Each of the two posts that hold an arcade gun needs a base, by which it is fastened to a steel shelf and can be taken off again. The post is a square steel tube of 30 x 30 x 1.5 mm, closed at its top and welded upright on the middle of the base; the shelf offers four M5 threads on a 44 mm square about the same centre, for button-head screws 9.5 mm across that are driven from above. Someone leaning on the gun's rest puts a moment of up to 65 Nm into the base, in any direction. It is used indoors, and the year's need is 240.

A 60 mm square of 4 mm S235 plate does the work. When the post is pushed, the base turns about one edge, and the two far screws hold it at 52 mm: 65,000 / 52 / 2 = 625 N each. Their pull acts 7 mm outside the tube's face, which bends the 60 mm wide plate to 1,250 x 7 / (60 x 4² / 6) = 55 MPa. The edge about which it turns presses back with the same 1,250 N, but 15 mm outside the tube's opposite face, and bends the plate harder there: 1,250 x 15 / (60 x 4² / 6) = 117 MPa, half of S235's yield strength of 235 MPa.

The four 5.5 mm holes lie on the diagonals, so the screw heads stay about 6 mm from the tube's corners and leave room for the weld. They keep 5.2 mm of plate to the edge, and the corners are rounded to 6 mm.

An 8 mm hole in the middle opens the tube, which would otherwise be sealed: it drains the wash before coating and vents hot air in the oven. The plate is laser cut, tumbled, welded and powder coated with the screw seats masked.

CAD program (CadQuery, mm):

```python
"""Post foot."""

import cadquery as cq

PLATE = 4
CLEAR = {3: 3.4, 4: 4.5, 5: 5.5, 6: 6.6}  # clearance holes
POST_FOOT, POST_SCREWS = 60, 44

result = (
    cq.Workplane("XY")
    .rect(POST_FOOT, POST_FOOT)
    .extrude(PLATE)
    .edges("|Z")
    .fillet(6)
    .faces(">Z")
    .workplane(origin=(0, 0, PLATE))
    .hole(8)
    .rarray(POST_SCREWS, POST_SCREWS, 2, 2)
    .hole(CLEAR[5])
)
```
